- Carries the air and terminal units at the back of a machine, where a fitter can reach them.
- Stands on two legs 860 apart between centres. Each has a face 60 wide with two M5 threads 250 apart.
- Units, width x height: terminal box 280 x 190, air service unit 90 x 200, valve island 100 x 110, pressure regulator 50 x 100, vacuum ejector 30 x 120, return regulator 30 x 80. Together 5.7 kg.
- Each unit has an ear 3 thick above and below, with a hole for M5 placed 8 beyond the case. Ears end 15 beyond it.
- Hoses and cables leave at tops and bottoms.
- Indoors, dusty; 40 a year.

Hoses and cables leave above and below, so the units stand in a single row with their centres at one height. That leaves their tops and bottoms free, and the gaps between cases are at least 20.

The plate is 920 x 300. In width it ends flush with the legs' outer edges. In height the tallest unit takes 230 with its ears, and the legs' holes, 250 apart, keep 25 to the edge.

Thickness follows from the threads: 5 mm gives an M5 screw six turns, so all twelve unit screws go in from the front without nuts behind. For 5.7 kg it is more than strong enough.

It is laser-cut from S235 and left flat. Four 5.5 clearance holes meet the legs. The tapped holes are finished in a drilling jig, then it is painted.

The part in FreeCAD (millimetres):

```python
"""Service plate."""

import FreeCAD as App
import Part
from FreeCAD import Vector

SIDES = (-1, 1)
MID_FRAMES = (430, 1750)
SERVICE_Z = (900, 1150)
SERVICE_T = 5
SERVICE_UNITS = {"Junction box": (-230, 280, 190, 110), "Air service unit": (30, 90, 200, 70), "Valve island": (150, 100, 110, 60), "Pressure regulator": (255, 50, 100, 50), "Vacuum ejector": (335, 30, 120, 60), "Return regulator": (385, 30, 80, 50)}  # x, width, height, depth
CLEAR = {3: 3.4, 4: 4.5, 5: 5.5, 6: 6.6, 8: 9, 10: 11, 12: 13.5}


def dots(d, points):
    """Round holes through the plate."""
    return [Part.makeCylinder(d / 2, SERVICE_T + 2, Vector(x, y, -1)) for x, y in points]


def panel(x0, x1, y0, y1, r):
    box = Part.makeBox(x1 - x0, y1 - y0, SERVICE_T, Vector(x0, y0, 0))
    corners = [e for e in box.Edges if e.BoundBox.ZLength > SERVICE_T / 2]
    return box.makeFillet(r, corners)


SERVICE_MID = sum(SERVICE_Z) / 2


def ear_holes(x, y, height):
    """The two screws of a unit with an ear above and below."""
    return [(x, y + s * (height / 2 + 8)) for s in SIDES]


plate = panel(-MID_FRAMES[0] - 30, MID_FRAMES[0] + 30, SERVICE_Z[0] - 25, SERVICE_Z[1] + 25, 6)
holes = dots(CLEAR[5], [(s * MID_FRAMES[0], z) for s in SIDES for z in SERVICE_Z])
holes += dots(5, [p for x, _, height, _ in SERVICE_UNITS.values() for p in ear_holes(x, SERVICE_MID, height)])

result = plate.cut(holes)
Part.show(result)
```
